At the end of a drone's front arm this part carries the motor, which lifts with up to 45 N, and forms the lower half of a rainproof housing for its controller; x runs outward and z up from where the rotor's axis crosses the arm's. The 24 mm carbon tube ends at x = -14, with a 4.1 mm hole underneath at x = -28; the motor's face lies at z = -24, with M3 threads at (±7.9, ±8.5), a 10.4 mm cap 2.8 mm high in the middle and leads at (26.6, -3.5); the controller's underside lies at z = -17.5, held at (-9, 0) and (26, 4.3), with hot switches above x = 10.9 and 20, y = -8 to 6. The upper half meets it at z = 0 up to x = 10, then falls to z = -20 at x = 23, with M2.5 screws at x = -23 and -6, y = ±17; 4,000 a year.

The part has to carry thrust and take heat from the switches, which rules out plastic. Die-cast A380 gives the housing, tube seat and bosses in one piece, and it parts along the seam, where the tube's half-round seat is open to the die.

The floor is 2.5 mm thick and the walls 1.8. Two raised pads end at z = -18.7 and leave 1.2 mm under the board for a soft thermal pad. Four countersunk M3 screws hold the motor from inside.

Over the motor's cap the floor rises to a closed roof, so that no hole opens there to the rain. The tube lies in a collar and stops against a saddle, and a 4 mm stud enters its hole, which sets the rotor upright. Four lugs are tapped M2.5, 7 mm deep. A 1.5 mm hole in one flank is for a vent membrane.

The model, in build123d:

```python
"""Motor mount."""

import math
from build123d import *

ADD, CUT, KEEP = Mode.ADD, Mode.SUBTRACT, Mode.INTERSECT
UP = (0, 0, 1)
DOWN = (0, 0, -1)
FORE = (0, -1, 0)
RIGHT = (1, 0, 0)
SIDES = (1, -1)
DRAFT = 0.026  # 1.5 degrees, as a slope
PITCH = {2: 0.4, 2.5: 0.45, 3: 0.5, 4: 0.7}  # metric coarse threads
CLEAR = {2: 2.4, 2.5: 2.9, 3: 3.4, 4: 4.5}  # clearance holes
SUNK = 2.24  # head of an ISO 10642 screw, in diameters


def outline(corners, inset=0.0):
    """A sketch through corners (x, y) or (x, y, radius), anticlockwise, moved inward by inset."""
    marks = []
    for before, corner, after in zip([corners[-1], *corners], corners, [*corners[1:], corners[0]]):
        here = Vector(corner[:2])
        a, b = (here - Vector(before[:2])).normalized(), (Vector(after[:2]) - here).normalized()
        here += Vector(-a.Y - b.Y, a.X + b.X) * (inset / (1 + a.dot(b)))
        turn = math.atan2(a.cross(b).Z, a.dot(b))
        if len(corner) > 2 and corner[2]:
            radius = max(corner[2] - inset * math.copysign(1, turn), 0.3)
            run = radius * math.tan(abs(turn) / 2)
            marks.append((here - a * run, here + (b - a).normalized() * radius * (1 / math.cos(turn / 2) - 1), here + b * run))
        else:
            marks.append((here,))
    edges = []
    for mark, following in zip(marks, [*marks[1:], marks[0]]):
        edges += [Edge.make_three_point_arc(*mark)] if len(mark) == 3 else []
        edges.append(Edge.make_line(mark[-1], following[0]))
    return Face(Wire(edges))


def oblong(x0, x1, y0, y1, radius=0):
    return [(x0, y0, radius), (x1, y0, radius), (x1, y1, radius), (x0, y1, radius)]


def facing(at, along):
    return Plane(origin=at, z_dir=along)


def pad(plane, corners, z0, z1, mode=ADD):
    """An outline extruded from z0 to z1 above a plane."""
    return extrude(plane.offset(z0) * outline(corners), z1 - z0, dir=plane.z_dir, mode=mode)


def lofted(plane, sections, mode=ADD):
    """A ruled loft through sections (height, corners, inset)."""
    return loft([plane.offset(z) * outline(corners, inset) for z, corners, inset in sections], ruled=True, mode=mode)


def drafted(plane, corners, levels, mode=ADD):
    """One outline with draft and chamfers: levels are (height, inset)."""
    return lofted(plane, [(z, corners, inset) for z, inset in levels], mode)


def turned(plane, profile, mode=ADD):
    """A profile of (radius, height) or (radius, height, fillet) revolved about a plane's normal."""
    upright = Plane(plane.origin, x_dir=plane.x_dir, z_dir=-plane.y_dir)
    return revolve(upright * outline(profile), Axis(plane.origin, plane.z_dir), mode=mode)


def post(at, along, d, length, slope=0.0, mode=ADD):
    """A round boss, pin or hole, d across at its start; it widens by slope on each side."""
    return turned(facing(at, along), [(0, 0), (d / 2, 0), (d / 2 + slope * length, length), (0, length)], mode)


def drilled(at, along, d, depth, **more):
    return {"at": tuple(Vector(at)), "along": tuple(Vector(along)), "d": d, "depth": depth, **more}


def tapped(at, along, m, depth):
    return drilled(at, along, round(m - PITCH[m], 2), depth + 3 * PITCH[m], tap=m, tap_depth=depth)


def sunk(at, along, m, depth):
    return drilled(at, along, CLEAR[m], depth, countersink=round(SUNK * m + 0.05, 2))


def drill(holes):
    """Cuts holes as a drill, reamer, tap and countersink leave them; threads stand at their major diameter."""
    tools = []
    for hole in holes:
        r, deep = hole.get("ream", hole["d"]) / 2, hole["depth"]
        mouth = hole.get("countersink", hole.get("tap", 2 * r)) / 2
        steps = [(r, mouth - r)] if "countersink" in hole else [(mouth, hole["tap_depth"]), (r, hole["tap_depth"])] if "tap" in hole else []
        above = [(0, -1), (mouth + 1, -1)] if "countersink" in hole else [(0, -0.6), (mouth, -0.6)]
        profile = [*above, *steps, (r, deep), (0, deep + 0.6 * r)]
        tools.append(turned(facing(hole["at"], hole["along"]), profile, Mode.PRIVATE))
    add(tools, mode=CUT)


FRONT = Plane.XZ  # sketches in x and z; heights run forward, along -y
TUBE_D = 24
GLUE = 0.1  # play of a bonded seat
POD_HALF = 14.5
POD_FLOOR = -24
FLOOR_T = 2.5
CLAMP_START, TUBE_END, STUD_X, STUD_D = -36, -14, -28, 4  # a stud in the mount enters a hole in the tube, and sets the rotor upright
FRONT_LUGS = (-23, -6)
REAR_LUGS = (-31.8, -23, -6)
LUG_Y = 17
LUG_R = 3.7
SEAM = [(-60, 0), (10, 0), (23, -20), (60, -20)]  # x, z
MOTOR_SCREWS = [(x, y) for x in (-7.9, 7.9) for y in (-8.5, 8.5)]
PHASE_WAY, PHASE_WAY_D, ESC_SCREWS, ESC_Z = (26.6, -3.5), 6, [(-9, 0), (26, 4.3)], -17.5
ESC_SKIN = 1.3  # the speed controller's screw holes end so far above the motor's seat, and their drill points leave the floor shut
BRIDGE_AT = (15, -1.2)
PAD_SPOTS = [(x, BRIDGE_AT[1]) for x in (10.9, 20)]
PAD_HALF = (2.4, 7)
PAD_GAP = 1.2
POD_VENT = (0, POD_HALF - 2.25, -17.3)


def pod_plan(back, front, half, nose, radius=3):
    """A section of the pod, which is the housing: straight flanks, which narrow to its flat outer end."""
    cheek = min(8.5, (front - back) / 4)
    right = [(back, -half, radius), ((max(back, -6) + radius + front - cheek) / 2, -half, 2 * half), (front - cheek, -half + (half - nose) * 0.25, 2), (front, -nose, 1)]
    return [*right, *((x, -y, r) for x, y, r in right[::-1])]


def pod_lower(inset=0.0, mode=ADD):
    floor = POD_FLOOR + (FLOOR_T if inset else 0)
    rows = [(floor, -20, 32.8, POD_HALF - 0.6), (-13, -29.5 + inset, 33.1, POD_HALF - 0.3), (inset, -30 + inset, 33.4, POD_HALF)]
    return lofted(Plane.XY, [(z, pod_plan(back, front, half, half - 7, 5), inset) for z, back, front, half in rows], mode)


def seam_side(side, mode=CUT):
    """All that lies above (1) or below (-1) the seam with the housing's upper half."""
    corners = [*SEAM, (SEAM[-1][0], side * 60), (SEAM[0][0], side * 60)]
    return pad(FRONT, corners[::side], -45, 45, mode)


def clamp_round(side, end):
    """Half of the collar round the tube; its end has draft."""
    with BuildPart() as collar:
        post((CLAMP_START, 0, 0), RIGHT, 2 * POD_HALF - 0.4, end - CLAMP_START)
        pad(FRONT, [(CLAMP_START, 0), (CLAMP_START + 20 * DRAFT, side * 20), (end, side * 20), (end, 0)][::-side], -20, 20, KEEP)
    return collar.part


def lug(x, side, levels):
    return drafted(Plane.XY, oblong(x - LUG_R, x + LUG_R, *sorted((side * 8, side * (LUG_Y + LUG_R))), LUG_R - 0.2), levels)


def motor_mount_blank(lugs):
    with BuildPart() as bosses:  # they take the bridge's heat, and pass the heads of two motor screws
        for x, y in PAD_SPOTS:
            drafted(Plane.XY, oblong(x - PAD_HALF[0], x + PAD_HALF[0], y - PAD_HALF[1], y + PAD_HALF[1], 1), [(POD_FLOOR + 1, -0.15), (ESC_Z - PAD_GAP, 0)])
        for spot in MOTOR_SCREWS:
            post((*spot, POD_FLOOR), UP, SUNK * 3 + 0.3, ESC_Z - POD_FLOOR, DRAFT, CUT)
    with BuildPart() as mount:
        pod_lower()
        add(clamp_round(-1, -24))
        for x in lugs:
            for side in SIDES:
                lug(x, side, [(-12, 1.8), (-9.5, 0.25), (0, 0)])
        if lugs == REAR_LUGS:  # the rest under a rear arm's end
            lofted(Plane.XY, [(-21, oblong(CLAMP_START + 0.9, CLAMP_START + 6, -2.2, 2.2, 1), 0), (-TUBE_D / 2 - 1, oblong(CLAMP_START + 0.5, -26, -2.5, 2.5, 1), 0)])
        pod_lower(1.8, CUT)
        drafted(Plane.XY, oblong(TUBE_END - 2, TUBE_END + 1.8, -13.4, 13.4), [(POD_FLOOR + 1, 0), (0, 0.5)])  # saddle
        post((0, 0, POD_FLOOR + 1), UP, 15.2, 3.6, -2 * DRAFT)  # a roof over the motor's bearing
        post((CLAMP_START - 1, 0, 0), RIGHT, TUBE_D + GLUE, TUBE_END - CLAMP_START + 1, mode=CUT)
        post((TUBE_END, 0, 0), RIGHT, TUBE_D - 4, 4, mode=CUT)
        post((STUD_X, 0, -TUBE_D / 2 - 0.5), UP, STUD_D, 2.5, -DRAFT)
        seam_side(1)
        for spot in ESC_SCREWS:
            post((*spot, ESC_Z), DOWN, 4.4, ESC_Z - POD_FLOOR - 1, DRAFT)
        add(bosses.part)
        post((0, 0, POD_FLOOR), UP, 12, 3.2, -DRAFT, CUT)
        post((*PHASE_WAY, POD_FLOOR), UP, PHASE_WAY_D, FLOOR_T, mode=CUT)
    return mount.part


def mount_holes(lugs):
    vent = drilled(Vector(POD_VENT) + (0, 1.9, 0), FORE, 1.5, 2.3)
    return [*(tapped((x, side * LUG_Y, 0), DOWN, 2.5, 7) for x in lugs for side in SIDES), *(sunk((*spot, POD_FLOOR + FLOOR_T), DOWN, 3, 4) for spot in MOTOR_SCREWS),
            *({**tapped((*spot, ESC_Z), DOWN, 2, 4.5), "depth": ESC_Z - POD_FLOOR - ESC_SKIN} for spot in ESC_SCREWS), vent]


lugs = FRONT_LUGS

with BuildPart() as mount:
    add(motor_mount_blank(lugs))
    drill(mount_holes(lugs))

result = mount.part
```
